A hand truck's handle must lock every 15 degrees and fold when a knob is pulled. This part couples the handle's hub to the fixed housing and slides on their common axis.

Distances run outward from the inner end of the housing's splines:

- Fixed splines: 0 to 10 mm. A plain 19 mm bore follows, up to 19.5 mm.
- Hub splines: 20 to 36.5 mm.
- Both are internal, 24 teeth, module 0.7, 20 degree pressure angle, 15.5 mm minor and 18.5 mm major diameter.
- Guide: a plain 10 mm bore from 0 to −18 mm.
- A cap with an M8 thread seats at −29 mm and takes a return spring of 11 to 19 N.
- A ball knob with an M8 thread seats at 40 mm.
- Travel: 11 mm outward, which must free the housing but never leave the hub.
- Torque when locked: 114 N m. Outdoor use.
- 300 a year.

All the torque crosses from housing to hub through this one bar, so it is 42CrMo4, turned from tempered stock. Nothing needs hardening after the teeth are cut.

The splines are 30 mm long: 10 in the housing, 10 across the plain bore and gap, 10 in the hub. Pulled out 11 mm, they clear the housing by 1 mm and still fill the hub.

Twenty-four teeth give the 15 degree steps. With 1.35 mm of flank engaged over 10 mm, at 8.4 mm radius, 114 N m presses them with 42 MPa. The 15.05 mm root sees 170 MPa in shear. Each tooth is thinned slightly so that it slides. The chamfered tips centre the bar but can't turn it into a gap, as the teeth's ends are flat below them. Let go between two steps, the bar rests on the housing's teeth with the knob 10 mm out, and the handle isn't locked until it is swung on and the teeth drop in.

The 9.95 mm shank runs in the guide. Both ends carry 12 mm M8 studs with 6 mm relief grooves, so cap and knob seat square on their shoulders. The teeth are hobbed, and zinc plating protects the bolt from rain.

CAD program (build123d, mm):

```python
"""Lock bolt."""

import math
from build123d import *

SIDES = (-1, 1)
LEAD_IN = 0.5
HUB_GAP = 0.5
SPLINE_M, SPLINE_N, SPLINE_TIP, SPLINE_PLAY = 0.7, 24, 18.2, 0.03  # locks the handle every 15 degrees
SPLINE_IN = 10
BOLT_D, BOLT_PILOT, BOLT_STEM, BOLT_THREAD = 9.95, 29, 10, 12
TRUNNION_LONG = 9.5


def cos(degrees):
    return math.cos(math.radians(degrees))


def turned(profile):
    """The half section through (diameter, z) points; a third number is the radius of the arc that leads there."""
    with BuildSketch(Plane.XZ) as section:
        with BuildLine():
            for a, b in zip(profile, profile[1:] + profile[:1]):
                if len(b) == 3:
                    RadiusArc((a[0] / 2, a[1]), (b[0] / 2, b[1]), -b[2])
                else:
                    Line((a[0] / 2, a[1]), (b[0] / 2, b[1]))
        make_face()
    return section.sketch


def toothed(module, teeth, tip, root, play):
    """The outline of involute teeth, one of them on +x; play thins each tooth."""
    pitch = module * teeth / 2
    base = pitch * cos(20)
    low = max(base, root / 2)

    def spot(r, side, turn):
        lean = math.acos(min(base / r, 1))
        half = (math.pi * module - 2 * play) / (4 * pitch) + math.tan(math.radians(20)) - math.radians(20) - math.tan(lean) + lean
        return Vector(r, 0).rotate(Axis.Z, turn + side * math.degrees(half))

    with BuildSketch() as outline:
        with BuildLine():
            for k in range(teeth):
                turn, step = k * 360 / teeth, 360 / teeth
                for side in SIDES:
                    ThreePointArc(*(spot(r, side, turn) for r in (low, (low + tip / 2) / 2, tip / 2)))
                    if low > root / 2:
                        Line(spot(root / 2, side, turn), spot(low, side, turn))
                ThreePointArc(spot(tip / 2, -1, turn), spot(tip / 2, 0, turn), spot(tip / 2, 1, turn))
                ThreePointArc(spot(root / 2, 1, turn), spot(root / 2, 0, turn + step / 2), spot(root / 2, -1, turn + step))
        make_face()
    return outline.sketch


SPLINE_LONG = 2 * SPLINE_IN + HUB_GAP + TRUNNION_LONG
THREAD_RELIEF = (6, 2.5)


def bolt_end(shoulder, way):
    """An M8 stud with its relief, from its tip to the shoulder."""
    tip, (d, wide) = shoulder + way * BOLT_THREAD, THREAD_RELIEF
    return [(0, tip), (d, tip), (8, tip - way), (8, shoulder + way * wide), (d, shoulder + way * wide), (d, shoulder), (BOLT_D, shoulder)]


BOLT_PROFILE = bolt_end(-BOLT_PILOT, -1) + [(BOLT_D, 0), (SPLINE_TIP - 1, 0), (SPLINE_TIP, LEAD_IN), (SPLINE_TIP, SPLINE_LONG - LEAD_IN), (SPLINE_TIP - 1, SPLINE_LONG), (BOLT_D, SPLINE_LONG)] + bolt_end(SPLINE_LONG + BOLT_STEM, 1)[::-1]

with BuildPart() as part:
    revolve(turned(BOLT_PROFILE), Axis.Z)
    with BuildSketch():
        Circle(SPLINE_TIP)
        add(toothed(SPLINE_M, SPLINE_N, SPLINE_TIP + 0.4, SPLINE_M * (SPLINE_N - 2.5), SPLINE_PLAY), mode=Mode.SUBTRACT)
    extrude(amount=SPLINE_LONG, mode=Mode.SUBTRACT)

result = part.part
```
